Design the plate that closes the knob end of a splash-proof (IP54) thermostat box. The box's two halves close round it from left and right.

Measure z forward from the steel shelf behind the plate, x and y from the opening's centre.

- Opening: 76 wide × 62 high, corner radius 2.5, with a groove 81 × 67, corner radius 5, round it from z −1.1 to 4.6. The box's outer face is at z 7 at the seam and leans back 1° toward both sides. Groove and opening taper 0.6° from the seam outward.
- A 6 mm spindle passes at x 10, y 0 and turns. The shelf has a slot 6.6 wide for it.
- On the shelf, two screw heads, 8 mm across, reach z 3.1 at x 10, y ±14.
- A 36 mm knob turns with its back at z 8.5; its scale needs a mark above it.
- Rings of 2 mm cord are available for sealing, to be squeezed 10 to 30%.
- Mains parts lie behind: flame-retardant material.
- 10,000 a year; the shop's moulds have two side cores at most.

I mould the plate in PA6-GF30 V0. A flange, 4.5 mm thick and 0.3 mm clear of the groove's outline, holds it in the box. Its edge has a channel between two 1 mm lips. The channel's floor is 1.6 mm from the box, so a 2 mm cord is squeezed 20%, in one unbroken loop past both seams. Two slides form the channel. The outline follows the halves' taper, which keeps that squeeze even.

The visible part stands forward to z 6.5, 2 mm behind the knob. That is 0.5 mm inside the box's face at the seams, but 0.16 mm proud of it at the left and right edges, where the face leans back. The plate is cored from behind to a 2.5 mm front wall. This clears the screw heads by 0.9 mm. The wall isn't quite even: behind the channel the rim is 3.7 mm thick.

A boss round the spindle holds a second ring in a 9.3 mm seat: 1.65 mm of room, or 17% squeeze. It ends 0.5 mm before the shelf, which keeps that ring from falling out. A shallow line above the knob is the index mark.

The part in CadQuery (millimetres):

```python
"""Front plate.

Z runs forward from the flange's back, which lies 0.5 mm behind the shelf's front face.
PLATE_Z and CONTROL_FACE (the shelf's back) are measured from a datum 115 mm behind that front face.
"""

import cadquery as cq
import math

WALL = 2.5
DRAFT = 1
RIB_DRAFT = 0.6
PLAY = 0.2
GAP = 0.3
WINDOW = (38, 31, 2.5)  # half width, half height and corner radius of the box's opening; the groove's follow
GROOVE = (40.5, 33.5, 5)
PLATE_Z, FLANGE_L, FLANGE_LIP = 114.5, 4.5, 1  # the plate's ring lies between two lips
CORD_GAP = 1.6
KNOB_X = 10
KNOB_D = 36
TICK = (4, 1, 0.3)
RING_SEAT_D = 9.3
RING_SEAT_L = 2.4
BOSS_D = 12.4
BOSS_BORE = 6.25
BOSS_GAP = 0.5
CONTROL_FACE = 113
BRACKET_T = 2
BOSS_Z = CONTROL_FACE + BRACKET_T + BOSS_GAP - PLATE_Z  # the shelf keeps the spindle's ring in its seat


def pane(opening, inset):
    """The outline of the window or the groove, with the draft of both halves, drawn in by inset."""
    w, h, r = (size - inset for size in opening)
    low = h - w * math.tan(math.radians(RIB_DRAFT))
    corners = [(w, -low), (w, low), (0, h), (-w, low), (-w, -low), (0, -h)]
    return (
        cq.Sketch()
        .polygon(corners + corners[:1])
        .vertices("<X or >X")
        .fillet(max(r, 1))
        .reset()
        .vertices("<Y or >Y")
        .fillet(100)
        .reset()
    )


plate = cq.Workplane("XY").placeSketch(pane(GROOVE, CORD_GAP)).extrude(FLANGE_L)
for z in (0, FLANGE_L - FLANGE_LIP):
    lip = cq.Workplane("XY", origin=(0, 0, z)).placeSketch(pane(GROOVE, GAP)).extrude(FLANGE_LIP)
    plate = plate.union(lip)

front = cq.Workplane("XY").placeSketch(pane(WINDOW, GAP)).extrude(FLANGE_L + WALL, taper=DRAFT)
pocket = (
    cq.Workplane("XY")
    .placeSketch(pane(WINDOW, GAP + WALL))
    .extrude(FLANGE_L, taper=DRAFT)
    .faces(">Z")
    .edges()
    .fillet(0.6)
)
plate = plate.union(front).cut(pocket)

boss_base = cq.Vector(KNOB_X, 0, BOSS_Z)
boss = cq.Solid.makeCone(BOSS_D / 2, BOSS_D / 2 + PLAY, FLANGE_L - BOSS_Z, boss_base)
ring_seat = cq.Solid.makeCylinder(RING_SEAT_D / 2, RING_SEAT_L, boss_base)
bore = cq.Solid.makeCone((BOSS_BORE + PLAY) / 2, BOSS_BORE / 2, FLANGE_L + WALL - BOSS_Z, boss_base)
plate = plate.union(cq.Workplane(obj=boss)).cut(cq.Workplane(obj=ring_seat)).cut(cq.Workplane(obj=bore))

# index mark
tick = (
    cq.Workplane("XY", origin=(KNOB_X, KNOB_D / 2 + TICK[0] / 2, FLANGE_L + WALL - TICK[2]))
    .box(TICK[1], TICK[0], TICK[2], centered=(True, True, False))
)

result = plate.cut(tick)
```
